The gripper's changer needs a fixed catch on its arm half for the tool's sprung latch to grab. Datum: coupling face z = 0, z toward the arm, changer axis at x = y = 0, mm.

It screws up against a face at z 8.6 with two M3 at (±8.5, −23). Down to z 5 it has room from y −27.3 to −18.7; below that it enters a slot in the latch, 8.6 wide, with a floor at z 0 and its end at y −26 when the latch is pressed.

The latch slides 5 mm toward +y. At rest its nose is at y −19.6, z 2.58, with a 6° underside that drops toward +y; it may creep 0.7 further toward −y as things wear. Its front ramp leans 34° from z and must be pushed back as the halves close. It must let go only after 4.5 mm of travel. Pull is 560 N. Greased; 1,200 a year.

A hook-shaped post under a flat foot does the job. It is milled from 420 and hardened, because the latch slides on it at every tool change.

The tongue reaches to y −15, so it overlaps the nose by 4.6 mm and frees it just past the 4.5 mm asked. Its top follows the latch's 6° slope. The throat is at −21.7 with a 1.25 mm root radius, which leaves the nose its 0.7 mm of wear travel before it meets the radius. A 35° bevel under the tip pushes the ramp back.

With the pull at mid-overlap, the section where the root radius ends is 8 × 2.49 mm and 3.28 mm away: 560 × 3.28 / 8.25 = about 223 MPa, low for hardened 420.

The foot is 3.3 mm thick with countersunk holes. It pries on its rear edge at y −27, so each screw sees 560 × 9.7 / 4 / 2 = 680 N, which an M3 bears.

CAD program (FreeCAD, mm):

```python
"""Catch. A foot, and a post whose tongue reaches under the latch's nose."""

from math import radians, tan

import FreeCAD as App
import Part
from FreeCAD import Vector

SIDES = (1, -1)

CUP_H = 8.6
CUP_LOW = 5.3
CATCH_W, CATCH_POST, CATCH_THROAT, CATCH_END, CATCH_Z, CATCH_LEAD = 8, -25.5, -21.7, -15, 0.2, 35
CATCH_FOOT_Y, CATCH_FOOT_W, CATCH_SCREW_X = -23, 8, 8.5
WEDGE = 6
WEDGE_Z = 2.1
SCREW_D, SCREW_SINK = 3.2, 6.8
CATCH_SCREWS = [Vector(s * CATCH_SCREW_X, CATCH_FOOT_Y, CUP_LOW) for s in SIDES]


def wedge_point(y):
    """(y, z) on the face where latch and catch bear on each other."""
    return y, WEDGE_Z + (CATCH_END - y) * tan(radians(WEDGE))


# Post and tongue, drawn from the side
heel = CATCH_END - (WEDGE_Z - 0.2 - CATCH_Z) * tan(radians(CATCH_LEAD))
back = CATCH_FOOT_Y + CATCH_FOOT_W / 2
side = [(CATCH_POST, CATCH_Z), (heel, CATCH_Z), (CATCH_END, WEDGE_Z - 0.2), wedge_point(CATCH_END), wedge_point(CATCH_THROAT),
        (CATCH_THROAT, CUP_LOW), (back, CUP_LOW), (back, CUP_H), (CATCH_POST, CUP_H)]
points = [Vector(-CATCH_W / 2, y, z) for y, z in side]
catch = Part.Face(Part.makePolygon(points + points[:1])).extrude(Vector(CATCH_W, 0, 0))

# The two inside corners of the throat
throat = [e for e in catch.Edges
          if abs(e.CenterOfMass.x) < 1e-3 and abs(e.CenterOfMass.y - CATCH_THROAT) < 1e-3]
catch = catch.makeFillet(1.25, throat)

# Rounded corners in plan
plan = Part.makeBox(CATCH_W, CATCH_END - CATCH_POST, CUP_H, Vector(-CATCH_W / 2, CATCH_POST, 0))
plan = plan.makeFillet(1.6, [e for e in plan.Edges if e.BoundBox.ZLength > 1])
catch = catch.common(plan)

# Foot
r = CATCH_FOOT_W / 2
x, y0, y1 = CATCH_SCREW_X, CATCH_FOOT_Y - r, CATCH_FOOT_Y + r
a, b = Vector(-x, y0, CUP_LOW), Vector(x, y0, CUP_LOW)
c, d = Vector(x, y1, CUP_LOW), Vector(-x, y1, CUP_LOW)
slot = Part.Wire([
    Part.LineSegment(a, b).toShape(),
    Part.Arc(b, Vector(x + r, CATCH_FOOT_Y, CUP_LOW), c).toShape(),
    Part.LineSegment(c, d).toShape(),
    Part.Arc(d, Vector(-x - r, CATCH_FOOT_Y, CUP_LOW), a).toShape(),
])
foot = Part.Face(slot).extrude(Vector(0, 0, CUP_H - CUP_LOW))
catch = catch.fuse(foot).removeSplitter()

# Screw holes, countersunk from below
for p in CATCH_SCREWS:
    r, mouth = SCREW_D / 2, SCREW_SINK / 2
    catch = catch.cut(Part.makeCylinder(r, CUP_H - CUP_LOW, p))
    catch = catch.cut(Part.makeCone(mouth, r / 2, mouth - r / 2, p))

result = catch
Part.show(result)
```
